This case holds the two gears that roll a robot's hand. Its datum is the main axis at the rear face, with the pinion's axis 56 mm to one side. The gears are 80 and 36 mm across and fill the space from 13 to 22 mm ahead of the datum. Behind the main axis sits a 50 mm bearing sleeve with five M3 threads on a 43.5 mm circle; its bearing, 37 mm outside, stands 2 mm into the case. A magnet ring turns ahead of it, 28 mm across from 2 to 5 mm, then 40 mm across. An encoder head, 10 × 20 × 7 mm, stands 20.5 mm from the axis toward the pinion, with M3 threads 26 mm out and ±7 mm across. Behind the pinion a motor mount has a 24 mm nose and four M4 screws on a 32 mm circle; a 1.8 mm lead in a 3.1 mm silicone sleeve enters 18.5 mm from that axis, toward the main one. A gasketed lid closes the front and must stay in line. Roll torque peaks at 18 N m. IP54; three a year.

What matters most is the 56 mm between the axes, because it sets the gears' backlash. The case is milled from solid 6061, and the bearing's seat and the mount's 24 mm hole are cut in one set-up. At 18 N m the teeth push the axes with 18 / (0.039 × cos 20°) = 490 N, which a solid floor carries easily.

The inside is an oval of 41 mm radius about both axes, 1 mm clear of the large gear. The wall is 7 mm thick, enough for eight M3 threads and two 3 mm dowel holes along its middle. The dowels keep the lid in line. At 24 mm deep, the rim stands 2 mm above the gears.

The floor is 4.5 mm. From behind it takes a 2 mm recess for the bearing, which so centres case and sleeve on each other without a separate spigot. A 33 mm hole clears the magnet's nose. The sleeve's screws are sunk into the floor from inside and the encoder's from behind, so no head is in the way.

The model, in build123d:

```python
"""Wrist case."""

import math
from typing import NamedTuple
from build123d import *

PITCH = {3: 0.5, 4: 0.7, 5: 0.8, 6: 1, 8: 1.25, 20: 1.5}
CLEAR = {3: 3.4, 4: 4.5, 5: 5.5, 6: 6.6}
SINK = 2.24  # ISO 10642 head, in diameters
B6805 = (25, 37, 7)


class Gear(NamedTuple):
    module: float
    teeth: int
    z0: float
    z1: float
    backlash: float


class Motor(NamedTuple):
    d: float
    gearbox: float
    can: float
    shaft: float
    shaft_length: float
    boss: float
    boss_height: float
    circle: float
    thread: int
    thread_depth: float
    key: tuple
    key_z: float
    collar: float  # on the shaft, inside the gearbox


def ring_of(radius, count, first=0):
    return [(radius * math.cos(math.radians(first + 360 * k / count)), radius * math.sin(math.radians(first + 360 * k / count))) for k in range(count)]


READER_SCREWS = [(26, 7), (26, -7)]
FRONT_BEARING_Z = -5
CASE_RECESS = FRONT_BEARING_Z + B6805[2]
SLEEVE_SCREWS = ring_of(21.75, 5, 36)
WRIST_TEETH, PINION_TEETH = Gear(1, 78, 13, 22, 0.08), Gear(1, 34, 13, 22, 0.08)
WRIST_CENTRES = WRIST_TEETH.module * (WRIST_TEETH.teeth + PINION_TEETH.teeth) / 2
CASE_R, CASE_ROOM, CASE_T, CASE_FLOOR, CASE_HOLE, MOUNT_NOSE = 48, 41, 24, 4.5, 33, 24
RIM_R = (CASE_R + CASE_ROOM) / 2
LID_SCREWS = ring_of(RIM_R, 6)[2:5] + [(WRIST_CENTRES + x, y) for x, y in ring_of(RIM_R, 6, -60)[:3]] + [(WRIST_CENTRES / 2, RIM_R), (WRIST_CENTRES / 2, -RIM_R)]
DOWELS = [(0, RIM_R), (WRIST_CENTRES, -RIM_R)]
DOWEL = (3, 10)
DOWEL_IN = 5.5
WRIST_WAY = -18.5
WRIST_WAY_D = 3
WRIST_MOTOR = Motor(42, 50, 61, 8, 22, 25, 2.5, 32, 4, 8, (3, 16), 12.5, 12)
DOWN = (Align.CENTER, Align.CENTER, Align.MAX)


def bore(d, depth, lead=0):
    Cylinder(d / 2, depth, align=DOWN, mode=Mode.SUBTRACT)
    if lead:
        Cone(d / 2, d / 2 + lead, lead, align=DOWN, mode=Mode.SUBTRACT)


def tap_drill(m):
    return round(m - PITCH[m] + 0.01, 1)


def tapped(m, depth):
    """A blind thread, drilled two pitches deeper."""
    bore(m, depth)
    bore(tap_drill(m), depth + 2 * PITCH[m])


def countersunk(m, depth):
    bore(CLEAR[m], depth)
    Cone(m / 2, SINK * m / 2, (SINK - 1) * m / 2, align=DOWN, mode=Mode.SUBTRACT)


def spots(frame, points, z=0, flip=False):
    return [frame * Pos(x, y, z) * Rot(180 * flip, 0, 0) for x, y in points]


def motor_holes(motor, first=45):
    return ring_of(motor.circle / 2, 4, first)


def oval(radius):
    with BuildSketch() as outline:
        with Locations((WRIST_CENTRES / 2, 0)):
            SlotCenterToCenter(WRIST_CENTRES, 2 * radius)
    return outline.sketch


with BuildPart() as case:
    extrude(oval(CASE_R), CASE_T)
    extrude(Pos(0, 0, CASE_FLOOR) * oval(CASE_ROOM), CASE_T, mode=Mode.SUBTRACT)
    with Locations((0, 0, CASE_FLOOR)):
        bore(CASE_HOLE, CASE_FLOOR)
        with Locations(SLEEVE_SCREWS):
            countersunk(3, CASE_FLOOR)
        with Locations((WRIST_CENTRES, 0)):
            bore(MOUNT_NOSE, CASE_FLOOR)
            with Locations(motor_holes(WRIST_MOTOR)):
                bore(CLEAR[4], CASE_FLOOR)
            with Locations((WRIST_WAY, 0)):
                bore(WRIST_WAY_D, CASE_FLOOR)
    with Locations(Rot(180, 0, 0)):
        bore(B6805[1], CASE_RECESS, 0.3)  # the front bearing is the pilot between case and sleeve
        with Locations(READER_SCREWS):
            countersunk(3, CASE_FLOOR)
    with Locations(spots(Pos(), LID_SCREWS, CASE_T)):
        tapped(3, 8.2)
    with Locations(spots(Pos(), DOWELS, CASE_T)):
        bore(DOWEL[0], DOWEL_IN + 1)

result = case.part
```
